Each steered wheel of a patrol robot springs up and down with a case that slides on two upright 20 mm shafts. One guide per shaft holds the bearings. Datum: the bottom of the guide's seat, z up.
- Seat in the aluminium case: bore 38 mm, with a lid's hole carrying on to z = 40. The seat's floor has a 24 mm opening.
- Bearings: two linear ball bushes, 32 mm outside, 45 long, rated at 4 kN each.
- Load per guide: 224 N sideways at the ground, 363 mm below the datum, plus 18 N m the same way.
- A coil spring of 41 mm inside diameter surrounds it above the lid.
- At full travel its top strikes a rubber ring, 38 mm outside, 20.4 bore. Top no higher than z = 150.
- 400 a year.

The bushes' spacing decides the length. With a 48 mm gap their centres are 93 mm apart, and the lower one carries (224 × 478.5 + 18,200) / 93 = 1.35 kN, well inside its rating. The stack is 138 mm and the guide 142.

I turn it from 6061-T6 tube and bore both seats to 32 mm in one pass, so they are in line. The bore is 138.2 mm deep and ends in a lip of 27 mm bore. The bushes go in from below with a loose aluminium spacer between them, 31.8 mm outside, 28 bore and 48 long, which keeps their gap in the plain bore. The floor of the case's seat keeps all three there. The lip also gives the rubber ring a face to strike.

Outside it is 37.97 mm, for bonding into the seat, and clears the spring by 1.5 mm all round. The 3 mm wall sees about 32 MPa where it leaves the lid.

The model, in CadQuery:

```python
"""Guide. Holds two ball bushes apart, which take the moment of the wheel's forces; its lip meets the bump buffer."""

import cadquery as cq

LEAD_IN = 0.5
BALL_BUSH_D, BALL_BUSH_L, GUIDE_SPACER = 32, 45, (28, 48)  # ISO 10285 linear ball bush; the spacer's bore and length
GUIDE_D = 38
GUIDE_L = 142
GUIDE_MOUTH = 27

GUIDE_STACK = (0, BALL_BUSH_L, BALL_BUSH_L + GUIDE_SPACER[1])  # bush, spacer, bush
GUIDE_DEPTH = GUIDE_STACK[2] + BALL_BUSH_L + 0.2

guide = (
    cq.Workplane("XY")
    .circle((GUIDE_D - 0.03) / 2)
    .circle(GUIDE_MOUTH / 2)
    .extrude(GUIDE_L)
    .faces("<Z")
    .workplane()
    .hole(BALL_BUSH_D, GUIDE_DEPTH)
)

# a lead-in at both ends of the mouth, both ends of the outside, and the foot of the bore
guide = guide.edges(cq.selectors.RadiusNthSelector(0)).chamfer(LEAD_IN)
guide = guide.edges(cq.selectors.RadiusNthSelector(-1)).chamfer(LEAD_IN)
guide = guide.faces("<Z").edges(cq.selectors.RadiusNthSelector(0)).chamfer(LEAD_IN)

result = guide
```
